- Stops a fishing reel's crank from running back more than 45°, and trips the free-spool latch when the angler cranks forward.
- Datum: shaft axis and the face of the shaft's flange. The shaft has a key section 16 mm across, 12.4 mm over two flats and 1.8 mm long.
- The pawl's tip reaches in to a 12.5 mm radius. Its thickness covers the first 1.58 mm above the flange.
- Backward torque: 5.5 N m.
- A trip finger waits 14.6 mm from the axis. Most teeth must pass under it. Within every half turn it must be pushed out to at least 15.6 mm.
- A 25 mm friction disc presses on the outer face with 940 N.
- A slide comes within 17.8 mm of the axis.
- Greased, with some salt water; 5,000 a year.

Twelve teeth limit the run-back to 30°. Their steep faces are radial, from a 12.5 mm root to a 14.3 mm tip, and their backs slope so that the pawl rides up when cranking forward.

One tooth takes it all: 5.5 N m at 13.4 mm is about 410 N. On 1.8 mm of height and the 1.58 mm that the pawl covers, that is 145 MPa, repeated at every stop. So I stamp it from 420 stainless and harden it to 48 HRC.

Ten teeth pass 0.3 mm under the trip finger. The other two, half a turn apart, reach 16.0 mm after rounding and lift it, and still clear the slide by 1.8 mm.

At 1.9 mm thick it stands 0.1 mm proud of the shaft's key, so the friction disc bears on the ratchet and clamps it to the flange. The root circle matches the disc's 25 mm.

The part in FreeCAD (millimetres):

```python
"""Ratchet."""

import FreeCAD as App
import Part
from FreeCAD import Vector
from math import cos, radians, sin

RATCHET_T, RATCHET_R, RATCHET_ROOT, RATCHET_TEETH, RATCHET_FACE = 1.9, 14.3, 12.5, 12, 221
LUG_R = 16.9
LUG_TEETH = (1, 7)
KEY_D = 16
KEY_FLATS = 12.4
CRANK_ANGLE = -126


def polar(r, angle):
    return Vector(r * cos(radians(angle)), r * sin(radians(angle)), 0)


def double_d(d, flats, height):
    flat_sides = Part.makeBox(2 * d, flats, height, Vector(-d, -flats / 2, 0))
    return Part.makeCylinder(d / 2, height).common(flat_sides)


points = []
for k in range(RATCHET_TEETH):
    face = RATCHET_FACE - CRANK_ANGLE + 360 * k / RATCHET_TEETH
    tip = [polar(LUG_R, face)] if k in LUG_TEETH else [polar(RATCHET_R, face - 3), polar(RATCHET_R, face)]
    points += [polar(RATCHET_ROOT, face - 15), *tip, polar(RATCHET_ROOT, face)]

ratchet = Part.Face(Part.makePolygon(points + points[:1])).extrude(Vector(0, 0, RATCHET_T))

# round the lug tips, the only corners well outside the teeth
lug_tips = [
    e for e in ratchet.Edges
    if e.BoundBox.ZLength > RATCHET_T / 2 and e.CenterOfMass.Length > RATCHET_R + 1
]
ratchet = ratchet.makeFillet(0.4, lug_tips)

result = ratchet.cut(double_d(KEY_D + 0.05, KEY_FLATS + 0.1, RATCHET_T))
Part.show(result)
```
